We need 80 a year of the pivot that carries the undriven side of a tilting camera pod and lets its cables, two of 1.8 mm and one of 1.5 mm, pass through along the axis while the pod swings 90 degrees each way in splashing water. Taking distances outward from the pod's middle, the pod's 10 mm way runs from 17 to 34.5 with a 10 x 2 O-ring between 22 and 24.7 and an M3 set screw at 29; the arm begins at 35.8, has a 10 x 1.5 O-ring at 38.1 in a 12.65 mm bore, and takes a 10 x 19 x 5 bearing from 40.4 to 45.4. Pod and arms are prints whose lengths vary by some tenths, and the pivot is pushed in from outside after the pod is in place.

Water must not reach the cables through the pivot's wall, so the wall between the two O-rings stays whole. Instead of a cross hole there is a milled flat, 6 mm long, at 29. The set screw's 2 mm point can land anywhere on its level middle, 4 mm long, which takes up length errors of the prints of 1 mm either way. On the way in the flat passes the arm's O-ring, which is squeezed by 0.16 mm, bulges that far into the flat and could be cut by a square end. So each end rises to the journal over 1 mm, at 26 degrees, just as the tip does where it enters the same ring. The blunt edges that are left are rounded to 0.3 mm and polished when the flat is milled, which takes off no more than 0.02 mm.

The piece is turned from stainless 303 and drilled through at 5 mm, enough for the three cables bundled in a triangle. Both mouths are chamfered 0.6 mm, so that no sharp edge meets the cables. Under the flat, 2 mm of wall remains.

The 9.97 mm journal slides through pod, arm and both O-rings by hand. Under the 12.5 mm head a seat of 10.01 mm grips the bearing's inner ring, so the bearing is pressed on at the bench and nothing is forced into the printed arm. The tip ends at 17.5, just inside the pod's way.

The part in OpenSCAD (millimetres):

```openscad
// Hollow trunnion.

$fn = 96;

LEAD_IN = 0.4;
PILOT_PLAY = 0.03;
IDLE_FACE = 35.8;  // the arm's face beside the pod
TILT_SEAT = 4.6;  // bearing seat behind it
TRUNNION_D = 10;
TILT_BEARING_W = 5;
TRUNNION_HEAD = 12.5;
TRUNNION_HEAD_T = 1.5;
WIRE_BORE = 5;
// a 6800 bearing slips over the O-rings' track, and is pressed only onto its seat under the head
TILT_JOURNAL_D = TRUNNION_D - PILOT_PLAY;
TILT_PRESS_D = TRUNNION_D + 0.01;
IDLE_TIP = 17.5;
WIRE_MOUTH = 0.6;
IDLE_LOCK = 29;
LOCK_FLAT = 4.5;
LOCK_FLAT_L = 6;
LOCK_RAMP = 1;  // at each end of the flat, within its length: as gentle as the tip's lead-in, to spare the arm's O-ring
IDLE_END = IDLE_FACE + TILT_SEAT + TILT_BEARING_W + TRUNNION_HEAD_T;

// From the tip: lead-in, journal, a cone up to the bearing's seat, and the head on which its inner ring stops.
function trunnion_shape(tip, end) =
    let (journal = TILT_JOURNAL_D / 2, seat = TILT_PRESS_D / 2, shoulder = end - TRUNNION_HEAD_T)
    [
        [TRUNNION_D / 2 - 0.5, tip],
        [journal, tip + 1],
        [journal, shoulder - TILT_BEARING_W - LEAD_IN],
        [seat, shoulder - TILT_BEARING_W],
        [seat, shoulder],
        [TRUNNION_HEAD / 2, shoulder],
        [TRUNNION_HEAD / 2, end]
    ];

module turned_body() {
    bore = WIRE_BORE / 2;
    mouth = bore + WIRE_MOUTH;  // no sharp edge meets the cables
    rotate_extrude()
        polygon(concat(
            [[bore, IDLE_TIP + WIRE_MOUTH], [mouth, IDLE_TIP]],
            trunnion_shape(IDLE_TIP, IDLE_END),
            [[mouth, IDLE_END], [bore, IDLE_END - WIRE_MOUTH]]
        ));
}

// no hole pierces the wall between the two O-rings
module lock_flat() {
    level = LOCK_FLAT_L / 2 - LOCK_RAMP;
    clear = LOCK_FLAT_L / 2 + LOCK_RAMP;  // the slopes run on as far again outside the journal
    rotate([90, 0, 0])
        linear_extrude(height = 2 * TRUNNION_D, center = true)
            polygon([
                [LOCK_FLAT, IDLE_LOCK - level],
                [TILT_JOURNAL_D - LOCK_FLAT, IDLE_LOCK - clear],
                [TILT_JOURNAL_D - LOCK_FLAT, IDLE_LOCK + clear],
                [LOCK_FLAT, IDLE_LOCK + level]
            ]);
}

difference() {
    turned_body();
    lock_flat();  // its edges are then rounded to 0.3 and polished
}
```
